- A robot's cable harness twists between fixed points. This part makes such a point in two places: in the base, and in the turret above it.
- Datum: the flat seat under the part.
- The harness lies in a block of soft foam, 32.3 mm wide, 32.3 mm high and 10 mm thick, slit so that it opens. The harness's centre is 16 mm above the seat.
- The part must keep the foam in place and press it on the seat, so that it grips without crushing the cables.
- Each seat has two M3 fixing points, 48 mm apart, one on each side of the foam.
- The cables turn by up to 170° each way beyond the clamp and tug at it lightly.
- It is opened whenever the harness is renewed. Dry indoor use.
- 800 a year.

Foam does the gripping, so the clamp only has to hold a fixed shape round it. A saddle bent from 1.2 mm steel strip does this with no separate base, because the seat forms the fourth side.

Inside it is 32 mm wide and 32 mm high, 0.3 mm less than the foam each way. Screwed down until its feet touch, it always squeezes the foam by the same amount, however hard the screws are tightened. That protects the cables.

The strip is 14 mm wide, so it covers the 10 mm foam with 2 mm to spare at each edge. Four bends of 1.2 mm inside radius form the legs and feet. The 12 mm feet have 3.4 mm holes, 48 mm apart, far enough from the legs for an M3 head and its key. The strip is cut by laser, bent and zinc plated.

CAD program (build123d, mm):

```python
"""Harness clamp."""

import math
from types import SimpleNamespace as Sizes
from build123d import *

SHEET = 1.2
CLEAR = {3: 3.4, 4: 4.5, 5: 5.5, 6: 6.6}
FLOOR = Plane.XY
SIDE = Plane.XZ


def circle_of(d, count, start=0, at=(0, 0)):
    return [polar(d / 2, start + 360 * k / count, at) for k in range(count)]


def polar(r, angle, at=(0, 0)):
    return at[0] + r * math.cos(math.radians(angle)), at[1] + r * math.sin(math.radians(angle))


CLAMP = Sizes(width=14, inside=32, height=32, foot=12, holes=48, radius=1.2, m=3, grip=(17, 17, 16))


def prism(plane, face, start, end, mode=Mode.ADD, taper=0):
    extrude(plane.offset(start).location * face, amount=abs(end - start), dir=plane.z_dir * math.copysign(1, end - start), taper=taper, mode=mode)


def rods(plane, points, d, start, end, mode=Mode.ADD):
    add([Solid.make_cylinder(d / 2, abs(end - start), Plane(plane.from_local_coords((*p, min(start, end))), plane.x_dir, plane.z_dir)) for p in points], mode=mode)


def holes(plane, points, d, start, end):
    rods(plane, points, d, start, end, Mode.SUBTRACT)


def across(at, distance, angle=0):
    return circle_of(distance, 2, angle, at)


def bent_strip(points, radius, t=SHEET):
    """The section of a strip of sheet along its middle line."""
    with BuildSketch() as section:
        with BuildLine():
            FilletPolyline(*points, radius=radius + t / 2)
            offset(amount=t / 2, side=Side.BOTH, kind=Kind.ARC)
        make_face()
        for end, before in ((points[0], points[1]), (points[-1], points[-2])):  # square ends
            way = (Vector(end) - Vector(before)).normalized()
            with Locations(Vector(end) + way * t):
                Rectangle(2 * t, 2 * t, mode=Mode.SUBTRACT)
    return section.face()


clamp = CLAMP

leg, low, high = (clamp.inside + SHEET) / 2, SHEET / 2, clamp.height + SHEET / 2
half = [(leg, high), (leg, low), (leg + SHEET / 2 + clamp.foot, low)]
with BuildPart() as strap:
    prism(SIDE, bent_strip([(-x, z) for x, z in half[::-1]] + half, clamp.radius), -clamp.width / 2, clamp.width / 2)
    holes(FLOOR, across((0, 0), clamp.holes), CLEAR[clamp.m], 0, SHEET)

result = strap.part
```
